Needed: 80 a year of the joint between a flying camera's frame and one of its ropes. It lets the rope swing sideways and rise.

Datum: the upright pin's axis, at the mid-thickness of the frame's lug.
- The lug is 10 mm thick with a round end of 9.5 mm radius, and holds a plain bush for an 8 mm pin. The pin clamps over a height of 30 mm.
- The swivel turns 60° each way on this pin.
- 22 mm outward, a level 8 mm pin crosses the rope's direction. It carries two side plates whose inner faces are 22 mm apart. They turn here, from 100° down to 70° up.
- This second pin runs in two press-in bushes, 10 mm outside and 10 mm long.
- Rope pull: 1.8 kN, rising up to 25°.
- Rain, -10 to +40 °C; low mass.

The rope's whole pull passes through this block, from one pin to another at right angles. I mill it from 7075-T6, whose strength allows short walls round the holes.

A fork straddles the lug. Its gap is 10.4 mm, which leaves 0.2 mm a side, and ends 13 mm from the pin, 3.5 mm clear of the lug's round end. Its corners ask for this depth: their 3.2 mm radius starts 9.8 mm from the pin, just past the lug. In a gap that ends at 11.5 mm the radius starts at 8.3 mm, and at 9.5 mm it leaves 4.97 mm of half gap for the lug's 5 mm, so the lug's edges rub there and the 0.2 mm is lost. Between the gap and the cross bore 4 mm of metal stays. Each jaw is 9.8 mm thick. Beside the pin the jaws have 4 x 6.8 x 9.8 = 267 mm², so a level pull of 1.8 kN gives 7 MPa.

The body is 21.6 mm wide, for 0.2 mm of play to each side plate. The bushes enter its cross bore from both sides and sit flush. Ahead of the bore 4 mm of metal is left: shear there is 1,800/(2 x 4 x 21.6) = 10 MPa.

The nose tapers in height toward the rope, which saves mass where the load is already in the pin.

CAD program (FreeCAD, mm):

```python
"""Swivel."""

import FreeCAD as App
import Part
from FreeCAD import Vector

LEAD = 0.5  # lead-in chamfer
CORNER_T = 10
LUG_R = 9.5
PIN_D = 8
PIN_GRIP = 30
CHEEK_T = 4
RING_W = PIN_GRIP - 2 * CHEEK_T
SWIVEL_W, SWIVEL_REACH, SWIVEL_GAP, SWIVEL_NOSE = RING_W - 0.4, 22, CORNER_T + 0.4, 9
BUSH_D = 10
UP = Vector(0, 0, 1)
BOTH = (1, -1)


def drilled(shape, place, way, d, depth):
    return shape.cut(Part.makeCylinder(d / 2, depth, place, way * -1))


def coned(shape, place, way, d, depth):
    """A 90 degree mouth, d across at the face."""
    return shape.cut(Part.makeCone(d / 2, d / 2 - depth, depth, place, way * -1))


def seated(shape, place, way, d, depth):
    """A bore that something fits into, with its lead-in."""
    shape = drilled(shape, place, way, d, depth)
    return coned(shape, place, way, d + 2 * LEAD, LEAD)


def outline(points):
    """A polygon in XZ, extruded to both sides; a third number rounds that corner."""
    corners = [Vector(p[0], -SWIVEL_W, p[1]) for p in points]
    face = Part.Face(Part.makePolygon(corners + corners[:1]))
    return rounded(face.extrude(Vector(0, 2 * SWIVEL_W, 0)), [p for p in points if len(p) > 2])


def rounded(shape, corners):
    for x, z, r in corners:
        edges = [e for e in shape.Edges if e.CenterOfMass.distanceToPoint(Vector(x, 0, z)) < 1e-3]
        shape = shape.makeFillet(r, edges)
    return shape


half = [(-SWIVEL_W, PIN_GRIP / 2), (LUG_R + 4, PIN_GRIP / 2, 6), (SWIVEL_REACH + SWIVEL_NOSE, SWIVEL_NOSE - 1, 8)]
swivel = outline([(p[0], -p[1], *p[2:]) for p in half] + half[::-1])

# seen from above: round about the pin, straight along the sides
w = SWIVEL_W / 2
start, end = Vector(0, w, -PIN_GRIP), Vector(0, -w, -PIN_GRIP)
arc = Part.Arc(start, Vector(-w, 0, -PIN_GRIP), end).toShape()
sides = Part.makePolygon([end, Vector(2 * SWIVEL_REACH, -w, -PIN_GRIP), Vector(2 * SWIVEL_REACH, w, -PIN_GRIP), start])
plan = Part.Face(Part.Wire([arc] + sides.Edges))
swivel = swivel.common(plan.extrude(Vector(0, 0, 2 * PIN_GRIP)))

gap_end = LUG_R + 3.5  # so deep that the corners' radius starts past the lug
gap = Part.makeBox(2 * SWIVEL_W, 2 * SWIVEL_W, SWIVEL_GAP,
                   Vector(gap_end - 2 * SWIVEL_W, -SWIVEL_W, -SWIVEL_GAP / 2))
gap = rounded(gap, [(gap_end, s * SWIVEL_GAP / 2, 3.2) for s in BOTH])
swivel = swivel.cut(gap)

swivel = seated(swivel, Vector(0, 0, PIN_GRIP / 2), UP, PIN_D, PIN_GRIP)
swivel = drilled(swivel, Vector(SWIVEL_REACH, w, 0), Vector(0, 1, 0), BUSH_D, SWIVEL_W)
for s in BOTH:  # a bush goes in flush from each side
    swivel = coned(swivel, Vector(SWIVEL_REACH, s * w, 0), Vector(0, s, 0), BUSH_D + 2 * LEAD, LEAD)

result = swivel.removeSplitter()
Part.show(result)
```
